In a robot's hollow joint, this shaft links motor, brake and encoder to a strain-wave gear. Positions run back from the joint's output face. A lip seal for 38 mm runs at 5 to 9. The gear's wave generator, bore 38, screws on from the front with its back face at 19, by four M4 on a 48 circle. Ball bearings 40 × 52 × 7 sit at 28 to 35 and 43 to 50, in a fixed hub that starts at 28, with a 40 mm lip seal between them. Behind come a pressed magnet carrier (bore 39, at 50 to 63), a brake hub (bore 39 with a flat, 19 from the axis) and the encoder's hub (bore 39), whose disc ends at 93. A cable tube of 32 mm, which turns with the joint's output, passes through the middle. The motor gives 5.3 N m at peak, the thrust is 200 N, and the speed 2,900 rpm. Make 1,200 a year.

Strength is no problem: with a 33 mm bore and a 39 mm tail, 5.3 N m gives about 1 MPa of shear. Straight running and hard seal tracks decide. I turn 42CrMo4 with all seats in one chucking, harden it under the seals, and grind nose, journal and press seat.

The bore clears the cable tube by 0.5 mm all round. A collar of 56 mm, 8 mm thick, carries the four M4 threads and stops 1 mm short of the fixed hub. Behind it a 43 mm shoulder touches only the front bearing's inner ring.

From there the diameters fall toward the tail: 40.01 for the bearings, 39.03 for the press seat, 38.96 for the rest. Each part goes on from behind and passes no seat larger than its own. The journal's end is a stop for the magnet carrier. A flat along the tail turns the brake's hub and gives the encoder hub's set screw a seat.

The model, in build123d:

```python
"""Large shaft."""

import math
from collections import namedtuple
from dataclasses import dataclass
from build123d import *

SLIP = 0.04
RING_GRIP = 0.02
YOKE_GRIP = 0.03
LEAD = 0.5  # lead-in chamfer
FLIP = Rot(180, 0, 0)
FLANGE_T, SPIGOT, WALL_T = 14, 1.5, 3.5
BEARING_W, SEAL_W, LAND_W, SPRING_H = 7, 4, 5.5, 2.5  # the frame's land between the bearings holds the oil seal and bears the wave spring
END_TURNS = 3.5
SHAFT_FLAT = 0.5
WINDING_GAP = 1.5
LINING_PLAY = 0.1
BRAKE_PLATE_T = 2
WAVE_SCREWS = 4
CAP_DEPTH = 12
CAP_T = 1.5
DISC_GAP = 1.7
HUB_L = 6.5
DISC_T = 1
DISC_R = 23
TUBE_WALL = 1.5
TUBE_GAP = 0.5
TUBE_SEAT = 2.5
TUBE_MOUTH = 2.5


@dataclass(frozen=True)
class Actuator:
    name: str
    gear: str  # type and size of the strain-wave unit
    gear_d: float
    gear_l: float
    ring_pcd: float  # cross-roller outer ring to frame
    ring_m: int
    ring_z: float
    out_d: float  # circular spline, the output
    out_pcd: float
    out_m: int
    outs: int
    cup_d: float  # flexspline
    flange_d: float  # frame to link
    mount_pcd: float
    mount_m: int
    mounts: int
    sunk: float  # counterbores of the mounting screws
    body_d: float
    stator_d: float
    rotor_d: float
    motor_l: float
    brake_l: float
    shaft_d: float
    shaft_bore: float
    bearing: int
    spring_t: float
    preload: int  # N on the bearings, more than the wave generator's thrust at peak torque
    nose_d: float  # carries the wave generator, and runs in the front seal
    nose_seal_d: float
    collar_l: float
    wave_m: int
    web: float  # of the link on the output
    watts: int
    amps: float
    brake_nm: float

    pilot_d = property(lambda a: a.body_d + 1)
    bearing_d = property(lambda a: a.shaft_d + 12)
    hub_d = property(lambda a: a.bearing_d + 6)
    yoke_d = property(lambda a: a.rotor_d - 4)
    yoke_cup_d = property(lambda a: max(a.hub_d + 1, a.yoke_d - 8))
    yoke_bore = property(lambda a: a.tail_d)
    yoke_hub_d = property(lambda a: a.yoke_bore + 8)
    seal_d = property(lambda a: a.shaft_d + 7)
    plate_d = property(lambda a: a.cup_d + 6)
    plate_boss_d = property(lambda a: a.nose_seal_d + 4)
    o_ring_d = property(lambda a: a.cup_d + 2)
    tube_d = property(lambda a: a.shaft_bore - 2 * TUBE_GAP)
    tube_bore = property(lambda a: a.tube_d - 2 * TUBE_WALL)
    cap_collar_d = property(lambda a: a.tail_d - 1)
    half_step = property(lambda a: 180 / a.outs)
    pin_d = property(lambda a: a.mount_m)
    tail_d = property(lambda a: a.shaft_d - 1)
    flat_r = property(lambda a: a.tail_d / 2 - SHAFT_FLAT)
    wave_pcd = property(lambda a: a.shaft_d + 4 + a.wave_m)
    rear_pcd = property(lambda a: a.body_d - 6)
    bracket_r = property(lambda a: a.body_d / 2 - 4)
    plug_r = property(lambda a: a.rotor_d / 2 + 5)
    board_shift = property(lambda a: (a.shaft_d - SMALL.shaft_d) / 2)
    room_r = property(lambda a: DISC_R + a.board_shift + DISC_GAP)
    dust_track_d = property(lambda a: a.tail_d + 3)  # the brake hub's round end, which runs in the dust seal
    dust_seal_d = property(lambda a: a.dust_track_d + 10)
    port_pcd = property(lambda a: a.cup_d - 1)
    way_d = property(lambda a: a.cup_d - 8)  # cable way through the link's web
    seat_z = property(lambda a: a.gear_l + FLANGE_T)
    hub_z = property(lambda a: a.gear_l - 5)
    wave_z = property(lambda a: a.hub_z - 1 - a.collar_l)
    nose_seal_z = property(lambda a: min(a.wave_z - a.wave_m - 3.5 - SEAL_W, TUBE_SEAT + TUBE_MOUTH))
    mouth_z = property(lambda a: a.nose_seal_z - TUBE_SEAT - TUBE_MOUTH)
    land_z = property(lambda a: a.hub_z + BEARING_W)
    spring_z = property(lambda a: a.land_z + LAND_W)
    yoke_z = property(lambda a: a.spring_z + SPRING_H + BEARING_W)
    stack_z = property(lambda a: a.gear_l + WALL_T + WINDING_GAP + END_TURNS)
    stack_end = property(lambda a: a.stack_z + a.motor_l - 2 * END_TURNS)
    brake_z = property(lambda a: a.stack_end + END_TURNS + WINDING_GAP + SPIGOT)
    lining_z = property(lambda a: a.brake_z - SPIGOT + BRAKE_PLATE_T + LINING_PLAY)
    encoder_z = property(lambda a: a.brake_z + a.brake_l)
    disc_z = property(lambda a: a.encoder_z + 0.5 + HUB_L)
    length = property(lambda a: a.encoder_z + CAP_DEPTH + CAP_T)


LARGE = Actuator("Large", "flat hat type, size 40", gear_d=170, gear_l=33, ring_pcd=158, ring_m=6, ring_z=8, out_d=132, out_pcd=120, out_m=6, outs=12, cup_d=100,
                 flange_d=189, mount_pcd=179, mount_m=4, mounts=16, sunk=5, body_d=156, stator_d=140, rotor_d=94, motor_l=24, brake_l=20,
                 shaft_d=40, shaft_bore=33, bearing=6808, spring_t=0.8, preload=250, nose_d=38, nose_seal_d=48, collar_l=8, wave_m=4, web=10, watts=1100, amps=4.8, brake_nm=5)
SMALL = Actuator("Small", "flat hat type, size 20", gear_d=90, gear_l=19, ring_pcd=84, ring_m=3, ring_z=5, out_d=69, out_pcd=61.4, out_m=3, outs=12, cup_d=50,
                 flange_d=105, mount_pcd=97, mount_m=3, mounts=12, sunk=0, body_d=88, stator_d=76, rotor_d=52, motor_l=18, brake_l=11,
                 shaft_d=25, shaft_bore=21, bearing=6805, spring_t=0.5, preload=100, nose_d=24, nose_seal_d=32, collar_l=4, wave_m=3, web=7, watts=200, amps=1.4, brake_nm=1.2)


def circle_of(pcd, count, start=0.0):
    """Places (x, y), evenly spaced on a pitch circle."""
    return [(pcd / 2 * math.cos(t), pcd / 2 * math.sin(t)) for t in (math.radians(start + 360 * i / count) for i in range(count))]


def on(plane, places):
    where = plane.location if isinstance(plane, Plane) else plane
    return [where * Pos(u, v) for u, v in places]


Round = namedtuple("Round", "r z radius")  # a square corner of a profile that is rounded


def broken(corners):
    """The corners (r, z) of a closed profile; one with a third number is cut back by so much."""
    points = []
    for before, corner, after in zip(corners[-1:] + corners[:-1], corners, corners[1:] + corners[:1]):
        r, z, *size = corner
        for other in (before, after) if size else ():
            share = size[0] / math.dist((r, z), other[:2])
            points.append((r + (other[0] - r) * share, z + (other[1] - z) * share))
        if not size:
            points.append((r, z))
    return points


def half_section(corners):
    with BuildSketch(Plane.XZ) as section:
        Polygon(*broken([corner[:2] if isinstance(corner, Round) else corner for corner in corners]), align=None)
        for r, z, radius in (corner for corner in corners if isinstance(corner, Round)):
            fillet(section.vertices().sort_by_distance((r, z))[0], radius)
    return section.sketch


def disc(diameter, z0, z1, mode=Mode.ADD):
    with Locations((0, 0, (z0 + z1) / 2)):
        Cylinder(diameter / 2, abs(z1 - z0), mode=mode)


def block(width, depth, z0, z1, mode=Mode.ADD):
    with Locations((0, 0, (z0 + z1) / 2)):
        Box(width, depth, abs(z1 - z0), mode=mode)


def drilled(places, diameter, depth):
    """Holes that run down from these places."""
    with Locations(*places):
        disc(diameter, -depth, 0, Mode.SUBTRACT)


def wave_holes(a):
    return circle_of(a.wave_pcd, WAVE_SCREWS)


def shaft_profile(a, stock=0.0):
    """With stock, as it is before the nose, the journal and the yoke's seat are ground. The yoke stops on the journal's end."""
    front, tail, collar = a.nose_seal_z + 0.5, a.disc_z + DISC_T, a.wave_pcd / 2 + a.wave_m
    nose, journal, seat = ((d / 2 + stock) for d in (a.nose_d - SLIP / 2, a.shaft_d + RING_GRIP / 2, a.yoke_bore + YOKE_GRIP))
    slim = (a.tail_d - SLIP) / 2
    return [(nose, front, LEAD), (nose, a.wave_z), (collar, a.wave_z, 0.3), (collar, a.hub_z - 1, 0.3), (a.shaft_d / 2 + 1.5, a.hub_z - 1), (a.shaft_d / 2 + 1.5, a.hub_z),
            (journal, a.hub_z), (journal, a.yoke_z - 1), (journal - 0.1, a.yoke_z), (seat, a.yoke_z), (seat, a.brake_z - 3.5), (slim, a.brake_z - 2.5), (slim, tail, 0.3),
            (a.shaft_bore / 2, tail, 0.3), (a.shaft_bore / 2, front, 0.3)]


a = LARGE

with BuildPart() as shaft:
    revolve(half_section(shaft_profile(a)), Axis.Z)
    drilled(on(Pos(0, 0, a.wave_z) * FLIP, wave_holes(a)), a.wave_m, a.collar_l)
    with Locations((a.flat_r + 1, 0)):  # drives the brake's hub and the slit disc
        block(2, a.tail_d, a.brake_z - 2.5, a.length, Mode.SUBTRACT)

result = shaft.part
```
